Users grip, wipe and sometimes bump the outer skin of a microscope objective. Design that skin, nose included. Positions are in mm from the mounting shoulder, with the specimen at 45.

- Barrel inside it: flange 24.2 across with its front face at 0.9; register 21.96 to 3.0; M21 x 0.5 thread from 4.1 to 8.5; tube 18.5 to 22.7.
- Front lens cell: 13.4 across, face at 25.2. It must not be touched when 50 N pushes on the nose.
- Light: 7.4 across at the cell face, narrowing slightly towards the specimen. The glass must be reachable for wiping.
- Red elastic ring, seen from all sides and flush: 22.8 inside, 24.2 outside, 1.3 wide when free; it needs about 0.3 of stretch.
- Room: under 28 across, nose no further than 29.
- Hand torque 0.5 N m, either way; thread locker holds the M21 thread.
- 70% ethanol wipes; a bead of black elastic sealant on the cell's face shuts the gap to the nose.
- 50,000 a year.

The knock governs the inside. The sleeve seats on the flange at 0.9 mm, and its inner nose face lies at 25.3 mm, 0.1 mm clear of the cell. Steps inside lie 0.5 mm past the barrel's, so nothing else bottoms first. The nose wall that takes the knock is 1.2 mm thick.

It is turned from C360 brass, polished on the nose and chromed for wiping, with the thread masked so the plating doesn't tighten it.

Outside it is 24.5 mm across, with a 45 degree cone to a 16.5 mm flat at 26.5 mm. A countersink from 12.6 to 9.2 mm opens the way to the lens and stops 0.2 mm short of the inner face, so the opening has no knife edge.

The ring's groove is 23.1 mm across and 1.45 mm wide. That stretches the ring by 0.3 mm, leaves 0.15 mm of side play and keeps 1.3 mm of wall beneath.

The model, in FreeCAD:

```python
"""Sleeve."""

import FreeCAD as App
import Part
from FreeCAD import Vector

EDGE = 0.2  # broken edges
FINE_PITCH = 0.5  # of the M21 thread
RELIEF_L, RELIEF_OVER = 1.1, 0.2  # thread reliefs; an inside one is so much wider than its thread
FLANGE_T = 0.9
REGISTER_D = 22
REGISTER_END = 3
SLEEVE_THREAD_D = 21
SLEEVE_THREAD_END = 8.5
SLEEVE_D, NOSE_Z = 24.5, 26.5
BEVEL_Z, CONE_Z, CONE_D = 22.3, 22.7, 24.2  # a narrow bevel leads into the 45 degree cone
FLAT_D, FLAT_BEVEL_D, FLAT_BEVEL_L = 16.5, 17.1, 0.2
SINK_D, SINK_DEPTH, OPENING_D = 12.6, 1, 9.2
NOSE_T, ROOM_D, ROOM_END_D = 1.2, SLEEVE_THREAD_D - FINE_PITCH, 16
END_PLAY = 0.5  # each step inside the sleeve lies so far past the barrel's
GROOVE_Z, GROOVE_W, GROOVE_D = 19.9, 1.45, 23.1  # seat of the code ring
SLEEVE_STEP, SLEEVE_RELIEF_Z = REGISTER_END + END_PLAY, SLEEVE_THREAD_END + END_PLAY
SLEEVE_REAR = [(SLEEVE_D - EDGE, FLANGE_T), (SLEEVE_D, FLANGE_T + EDGE / 2)]
SLEEVE_NOSE = [(SLEEVE_D, BEVEL_Z), (CONE_D, CONE_Z), (FLAT_BEVEL_D, NOSE_Z - FLAT_BEVEL_L), (FLAT_D, NOSE_Z)]
SLEEVE_ROOM = [(REGISTER_D + 2 * EDGE, FLANGE_T), (REGISTER_D, FLANGE_T + EDGE), (REGISTER_D, SLEEVE_STEP),
               (SLEEVE_THREAD_D, SLEEVE_STEP), (SLEEVE_THREAD_D, SLEEVE_RELIEF_Z + RELIEF_L), (ROOM_D, SLEEVE_RELIEF_Z + RELIEF_L),
               (ROOM_D, NOSE_Z - NOSE_T - (ROOM_D - ROOM_END_D) / 2), (ROOM_END_D, NOSE_Z - NOSE_T), (OPENING_D, NOSE_Z - NOSE_T)]
SLEEVE_SINK = [(OPENING_D, NOSE_Z - SINK_DEPTH), (SINK_D, NOSE_Z)]


def half_section(profile):
    """The face between a profile and the axis."""
    section = [(0, profile[0][1])] + profile + [(0, profile[-1][1])]
    points = [Vector(d / 2, 0, z) for d, z in section]
    return Part.Face(Part.makePolygon(points + points[:1]))


def groove_section(d0, d1, z, width):
    """The section of a groove between two diameters, from z on."""
    points = [Vector(d0 / 2, 0, z), Vector(d1 / 2, 0, z), Vector(d1 / 2, 0, z + width), Vector(d0 / 2, 0, z + width)]
    return Part.Face(Part.makePolygon(points + points[:1]))


def revolve(section):
    """The section turned fully about the Z axis."""
    return section.revolve(Vector(0, 0, 0), Vector(0, 0, 1), 360)


sleeve = revolve(half_section(SLEEVE_REAR + SLEEVE_NOSE))
sleeve = sleeve.cut(revolve(half_section(SLEEVE_ROOM + SLEEVE_SINK)))
# Thread relief, and the seat of the code ring
sleeve = sleeve.cut(revolve(groove_section(ROOM_D, SLEEVE_THREAD_D + RELIEF_OVER, SLEEVE_RELIEF_Z, RELIEF_L)))
sleeve = sleeve.cut(revolve(groove_section(GROOVE_D, SLEEVE_D, GROOVE_Z, GROOVE_W)))

result = sleeve.removeSplitter()
Part.show(result)
```
